Close the lower end of a pump housing around its moving shaft. The pump sits in a prosthetic leg, so rain, sweat and road grit come from below, and the grease inside has to stay there.

From the housing's lower edge upward: a thread M54 × 1 runs to 6 mm, a relief 54.4 mm in diameter runs on to 8 mm, and a plastic bush for the shaft starts at 7 mm. Your part must also keep that bush from creeping out. Sliding friction drags on it with about 200 N. The shaft is hard-anodised, 44.85 mm in diameter. It moves 10 mm up and down and turns 10 degrees each way at every step.

The bush alone guides the shaft; this part must never touch it, even when the bush has worn by a few tenths. Nothing may stand out below the housing. It should come out for service. 200 a year.

The job is a threaded stop with a wiper in it. The load is small, so aluminium 6061 serves, turned from tube and anodised.

The ring is 6.5 mm high. It starts 0.5 mm inside the housing's edge, so nothing stands out, and its top meets the bush at 7 mm. The bore is 46 mm, nearly 0.6 mm clear of the shaft all round, so a worn bush still carries the load alone.

An O-ring of 45 × 2 mm wipes the shaft. Its groove is 2.7 mm wide, and the root lies 1.65 mm from the shaft, which squeezes the cord by 0.35 mm, or 17 %. That seals a slow stroke without much drag, but only while the bush is good. In its 45 mm bush the shaft can already shift by 0.075 mm, so another 0.275 mm of wear leaves no squeeze on one side, and grit gets in. Renew the bush once it has worn by 0.1 mm: that leaves 0.175 mm of squeeze, and the cord itself may be 0.08 mm too thin. Some 2.9 mm of wall remain between the groove and the top of the thread.

The shaft's twist and the jolt of each step could work the ring loose, so a few drops of low-strength thread lock hold it. A slot across the lower face, 3 mm wide and 1.2 mm deep, takes a flat key for removal, once the shaft has been drawn out.

The model, in FreeCAD:

```python
"""Gland ring."""

import FreeCAD as App
import Part
from FreeCAD import Vector

GROOVE_W = 2.7
GROOVE_DEEP = 1.65
SHAFT_D = 45
RUN_PLAY = 0.15
GLAND_THREAD = 54
GLAND_Z, GLAND_TOP, WIPER_Z, GLAND_SLOT_W, GLAND_SLOT_DEEP = 0.5, 7, 4.2, 3, 1.2


def groove(r, root, z):
    """An O-ring groove round z, in a face of radius r."""
    return [(r, z - GROOVE_W / 2), (root, z - GROOVE_W / 2), (root, z + GROOVE_W / 2), (r, z + GROOVE_W / 2)]


def ring(r, z0, z1, edge=0.4):
    """A plain round face with both edges broken; edge < 0 for a bore."""
    return [(r - edge, z0), (r, z0 + abs(edge)), (r, z1 - abs(edge)), (r - edge, z1)]


SHAFT_R = (SHAFT_D - RUN_PLAY) / 2
GLAND_OUT = ring(GLAND_THREAD / 2, GLAND_Z, GLAND_TOP, 0.7)
GLAND_BORE_R = SHAFT_D / 2 + 0.5  # well clear of the shaft, so that the bush alone bears it
GLAND_IN = [(GLAND_BORE_R + 0.4, GLAND_Z), (GLAND_BORE_R, GLAND_Z + 0.4), *groove(GLAND_BORE_R, SHAFT_R + GROOVE_DEEP, WIPER_Z), (GLAND_BORE_R, GLAND_TOP)]


def half_section(outside, inside):
    """The face of a turned piece: radius and height of its outside and its bore, both from the bottom up."""
    points = [Vector(r, 0, z) for r, z in outside + inside[::-1]]
    return Part.Face(Part.makePolygon(points + points[:1]))


gland = half_section(GLAND_OUT, GLAND_IN).revolve(Vector(0, 0, 0), Vector(0, 0, 1), 360)
slot = Part.makeBox(
    2 * GLAND_THREAD, GLAND_SLOT_W, 2 * GLAND_SLOT_DEEP,
    Vector(-GLAND_THREAD, -GLAND_SLOT_W / 2, GLAND_Z - GLAND_SLOT_DEEP),
)
gland = gland.cut(slot)

result = gland
Part.show(result)
```
